Both cranks of a youth bicycle are joined by a shaft that turns in two bearings, 17 x 30 x 10 mm. From the bicycle's middle plane the bearings reach from 26 to 36 mm on each side, and the bearing cups leave a 17.6 mm hole out to 39 mm. Each crank has a square tapered socket, 2 degrees a face, which fits a shaft end 12.65 mm across flats at 63.5 mm. Its inner face lies at 47.5 mm, and it may creep 3 mm further in as its M8 x 1 bolt, 15 mm long, is tightened. A rider puts 1,000 N on a pedal, 165 mm from the axis and 128 mm out from the middle. The left crank's torque crosses the shaft to the chainring on the right. 10,000 a year; some water gets in.

Notches apart, the left end is the worst place: it carries 165 Nm of torque and, just inside the crank, about 82 Nm of bending. There the square is 13.9 mm across with the bolt's 8 mm thread inside it, and the two together give about 600 MPa. That calls for 42CrMo4 hardened to 35 HRC, with a yield of roughly 950 MPa.

A sharp step at the end of the flats would sit in this same zone, so they run out in a 6 mm radius. They stay full for 3 mm inboard of the crank's face, which leaves room for it to creep up the taper.

The middle is 20 mm across, so its ends form shoulders for the bearings. The corners at the feet of these shoulders have a 0.3 mm radius, no larger than the bearings' own edges. At the left one, 165 Nm of torque and about 89 Nm of bending give some 360 MPa, which a sharp corner can triple, past the yield, so that a crack may start there. The radius still raises the 190 MPa of bending about 2.6 times and the 176 MPa of shear about twice: √((2.6 x 190)² + 3 x (2 x 176)²) is some 785 MPa, under the yield. Whether the corner lasts under repeated treading is for a fatigue test to show. The 17 mm seats are ground after hardening for a light press fit. Outside them the shaft drops to 16.8 mm and clears the cups by 0.4 mm all round. A 7 mm hole runs right through, saves mass and serves as the tapping hole for both bolts.

The part in FreeCAD (millimetres):

```python
"""Spindle."""

from math import radians, tan
import FreeCAD as App
import Part
from FreeCAD import Vector

TIGHT = 0.01
BB_BEARING = (17, 30, 10)
BEARING_EDGE = 0.3  # the radius at the bearings' bore, and at the feet of their shoulders
RING_T = 3
IN_GEAR = 3
COG_STEP = 4.34
COG_FIRST = 62
SQUARE = 12.65
TAPER = 2
DRAW_UP = 3
SPINDLE_HALF = 63.5
RUN_OUT = 6  # the radius in which the spindle's flats end
BB_SEAT = 36

CHAIN_LINE = COG_FIRST - IN_GEAR * COG_STEP
CRANK_IN = CHAIN_LINE - RING_T / 2

O, X, Z = Vector(0, 0, 0), Vector(1, 0, 0), Vector(0, 0, 1)


def shaft(half):
    """A turned piece from corners (z, r) of one end."""
    points = [Vector(r, 0, z) for z, r in half]
    return Part.Face(Part.makePolygon(points + points[:1])).revolve(O, Z, 360)


def square_half(y):
    """Half the taper's width, y from the middle plane."""
    return SQUARE / 2 + (SPINDLE_HALF - y) * tan(radians(TAPER))


def spindle_blank():
    """Its ends are coned, which takes the corners off the squares."""
    r, seat, shank = (BB_BEARING[0] + TIGHT) / 2, BB_SEAT - BB_BEARING[2], BB_BEARING[0] / 2 - 0.1
    blank = shaft([
        (0, 0), (0, 10),
        (seat, 10), (seat, r), (BB_SEAT + 1, r), (BB_SEAT + 1, shank), (CRANK_IN + 4, shank),
        (SPINDLE_HALF - 0.7, 7.7), (SPINDLE_HALF, 7), (SPINDLE_HALF, 0),
    ])
    box = App.BoundBox(-9, -9, -0.1, 9, 9, seat + 0.1)
    feet = [e for e in blank.Edges if box.isInside(e.BoundBox)]  # of the bearings' shoulders
    return blank.makeFillet(BEARING_EDGE, feet)


root, end = CRANK_IN - DRAW_UP - RUN_OUT, SPINDLE_HALF + 1
corners = [(square_half(end), end), (square_half(root), root), (20, root), (20, end)]
points = [Vector(x, 10, z) for x, z in corners]
flat = Part.Face(Part.makePolygon(points + points[:1])).extrude(Vector(0, -20, 0))
inner_edge = min(flat.Edges, key=lambda e: e.CenterOfMass.x + e.CenterOfMass.z)
flat = flat.makeFillet(RUN_OUT, [inner_edge])

# one half, then the other turned end for end
half = spindle_blank()
for k in range(4):
    half = half.cut(flat.rotated(O, Z, 90 * k))
spindle = half.fuse(half.rotated(O, X, 180)).removeSplitter()

# M8 x 1 threads, 17 deep, in both ends of a through bore
spindle = spindle.cut(Part.makeCylinder(7 / 2, 2 * SPINDLE_HALF + 2, Vector(0, 0, -SPINDLE_HALF - 1)))
spindle = spindle.cut(Part.makeCylinder(8 / 2, 17 + 1, Vector(0, 0, SPINDLE_HALF - 17)))
spindle = spindle.cut(Part.makeCylinder(8 / 2, 17 + 1, Vector(0, 0, -SPINDLE_HALF - 1)))

result = spindle
Part.show(result)
```
